At the upper end of each leg's steel tube we need a seat for the end cushion. Datum: the tube's end face, z outward along the leg.

The tube is S355, 160 mm outside and 144.8 mm in the bore. Its last 17 mm are turned to 159 mm. A guide sleeve slides in the bore with a 144.65 mm skirt, and its 252 mm flange rests at z = 47. Six posts of 21.8 mm stand on that same plane, on a 252 mm circle, each with an M12 thread in its foot.

When the leg runs in, the sleeve presses down with 270 kN. When it runs out, the posts pull up with 45 kN each. The bore must carry on into the tube without a step. 240 a year, indoors.

The 270 kN should go into the tube by contact and not through a weld. So the ring has a socket, 159.05 mm across and 16 mm deep, whose shoulder stands on the tube's end: 270,000 N on 3,390 mm² is 80 MPa. A fillet weld round the 174 mm hub holds the ring when the posts pull.

Welding calls for S355, like the tube. The ring is turned in two chuckings. Its 144.8 mm bore is honed in one with the tube after welding, which brings both to one size and removes distortion where the sleeve slides. The shoulder's inner corner is left square. A 1 mm chamfer, as on the ring's other edges, would leave a groove 1 mm wide and deep in the bore at the joint, which honing can't take out, and would cut the contact to 2,930 mm², at 92 MPa.

The flange is 305 mm across and 27 mm thick. Six 13.5 mm holes take M12 screws from below into the posts, with 26.5 mm from hole centre to rim. Six holes of 30 mm lie between them. They are drilled in a jig that sits in the honed bore, and the ring is painted with the tube.

CAD program (build123d, mm):

```python
"""Head ring. z = 0 is the flange's underside, 20 mm outward of the tube's end face."""

from math import cos, dist, hypot, radians, sin
from typing import NamedTuple
from build123d import *

WAYS = {"+X": (1, 0, 0), "-X": (-1, 0, 0), "+Y": (0, 1, 0), "-Y": (0, -1, 0), "+Z": (0, 0, 1), "-Z": (0, 0, -1)}
COARSE = {3: 0.5, 4: 0.7, 5: 0.8, 6: 1, 8: 1.25, 10: 1.5, 12: 1.75, 16: 2, 20: 2.5, 24: 3}
CLEAR = {4: 4.5, 5: 5.5, 6: 6.6, 8: 9, 10: 11, 12: 13.5, 16: 17.5, 20: 22, 24: 25}
SUNK_HEAD = {4: 8.96, 10: 22.4, 20: 40.3}  # ISO 10642 heads
DOWN = (Align.CENTER, Align.CENTER, Align.MAX)


class Turned(NamedTuple):
    """A round piece along z: steps of (diameter, length) or cones of (diameter, length, end diameter); 0 inside is solid."""
    outside: list
    inside: list = []
    start: float = 0
    edge: float = 1  # lead-in chamfer on every outer corner
    roots: list = []  # r, z and radius of the fillet at each loaded shoulder
    sharp: list = []  # r and z of each outer corner that gets no chamfer


class Holes(NamedTuple):
    """Equal holes in one face. kind: drilled, pointed, tapped, reamed, countersunk (d is the screw's) or flat (a counterbore)."""
    spots: list
    face: str
    d: float
    depth: float
    kind: str = "drilled"
    through: bool = True
    fine: float = 0
    edge: float = 0  # chamfer at both mouths of a through hole

    @property
    def pitch(self):
        return self.fine or COARSE[self.d]

    @property
    def drill(self):
        return {"tapped": lambda: round(self.d - self.pitch + 0.01, 1), "countersunk": lambda: CLEAR[self.d]}.get(self.kind, lambda: self.d)()

    @property
    def drill_depth(self):
        return self.depth + (2 * self.pitch if self.kind == "tapped" and not self.through else 0)


def polar(r, angle):
    return r * cos(radians(angle)), r * sin(radians(angle))


def bolt_circle(diameter, count, z, first=0):
    return [(*polar(diameter / 2, first + k * 360 / count), z) for k in range(count)]


PILOT = 0.1
TUBE_D = 160
TUBE_WALL = 8
TUBE_BORE = TUBE_D - 2 * TUBE_WALL + 0.8  # honed
HEAD_D = 305
RING_T = 27
HEAD_NECK = 20
TUBE_END = (TUBE_D - 1, 16)
HEAD_HUB = 174
VENT_ANGLE = 150
WAYS["vent"] = (*polar(1, VENT_ANGLE), 0)
POST_PCD = 252
CLOCK = 45
HEAD_HOLE_PCD, HEAD_HOLE_D = 230, 30
HEAD_RING = Turned([(HEAD_HUB, TUBE_END[1] + HEAD_NECK), (HEAD_D, RING_T)], [(TUBE_END[0] + PILOT / 2, TUBE_END[1]), (TUBE_BORE, HEAD_NECK + RING_T)], -HEAD_NECK - TUBE_END[1],
                   sharp=[(TUBE_BORE / 2, -HEAD_NECK)])  # where the bore runs on into the tube
HEAD_HOLES = [Holes(bolt_circle(POST_PCD, 6, RING_T, CLOCK), "+Z", CLEAR[12], RING_T), Holes(bolt_circle(HEAD_HOLE_PCD, 6, RING_T, CLOCK + 30), "+Z", HEAD_HOLE_D, RING_T)]
PARKED_TWIST = 42  # degrees; not used for this ring
WAYS |= {"left": (*polar(1, PARKED_TWIST), 0), "right": (*polar(1, -PARKED_TWIST), 0)}


def chain(steps, start):
    points, z = [], start
    for d, length, *end in steps:
        for point in ((d / 2, z), ((end[0] if end else d) / 2, z + length)):
            if not points or hypot(point[0] - points[-1][0], point[1] - points[-1][1]) > 1e-6:
                points.append(point)
        z += length
    return points


def corners(piece):
    """The half section of a turned piece as (r, z), up the outside and down the inside, square outer corners chamfered unless they stay sharp."""
    outer = chain(piece.outside, piece.start)
    points = outer + chain(piece.inside or [(0, outer[-1][1] - piece.start)], piece.start)[::-1]
    out = []
    for k, point in enumerate(points):
        before, here, after = (Vector(p) for p in (points[k - 1], point, points[(k + 1) % len(points)]))
        a, b = here - before, after - here
        if piece.edge and point[0] > 0 and point not in piece.sharp and a.normalized().cross(b.normalized()).Z > 0.99:
            size = min(piece.edge, a.length / 2.5, b.length / 2.5)
            out += [tuple(here - a.normalized() * size)[:2], tuple(here + b.normalized() * size)[:2]]
        else:
            out.append(point)
    return out


def outline(points, plane=Plane.XY):
    """A sketch through (x, y) corners; a third number rounds that corner."""
    with BuildSketch(plane, mode=Mode.PRIVATE) as sketch:
        flat = [p[:2] for p in points]
        clockwise = sum(a[0] * b[1] - a[1] * b[0] for a, b in zip(flat, flat[1:] + flat[:1])) < 0
        Polygon(*(flat[::-1] if clockwise else flat), align=None)
        for x, y, *radius in points:
            if radius:
                fillet(sketch.vertices().sort_by_distance((x, y, 0))[0], radius[0])
    return sketch.sketch


def half_section(piece):
    return outline([next((root for root in piece.roots if dist(root[:2], point) < 1e-6), point) for point in corners(piece)], Plane.XZ)


def drill(groups):
    """Sinks groups of holes into the piece that is being built."""
    for holes in groups:
        with Locations(*[Plane(spot, z_dir=WAYS[holes.face]).location for spot in holes.spots]):
            Cylinder(holes.drill / 2, holes.drill_depth, align=DOWN, mode=Mode.SUBTRACT)
            if holes.kind == "tapped":
                Cylinder(holes.d / 2, holes.depth, align=DOWN, mode=Mode.SUBTRACT)
            if holes.kind == "pointed":
                with Locations((0, 0, -holes.depth)):
                    Cone(0, holes.d / 2, 0.3 * holes.d, align=DOWN, mode=Mode.SUBTRACT)
            if holes.kind == "countersunk":
                head = SUNK_HEAD[holes.d] / 2 + 0.2
                Cone(holes.drill / 2, head, head - holes.drill / 2, align=DOWN, mode=Mode.SUBTRACT)
            if holes.edge:
                with Locations(Pos(), Pos(0, 0, -holes.depth) * Rot(180, 0, 0)):
                    Cone(holes.d / 2, holes.d / 2 + holes.edge, holes.edge, align=DOWN, mode=Mode.SUBTRACT)


piece = HEAD_RING
holes = HEAD_HOLES
grooves = ()

with BuildPart() as part:
    revolve(half_section(piece), Axis.Z)
    for root, z, width in grooves:
        revolve(outline([(root / 2, z), (root, z), (root, z + width), (root / 2, z + width)], Plane.XZ), Axis.Z, mode=Mode.SUBTRACT)
    drill(holes)

result = part.part
```
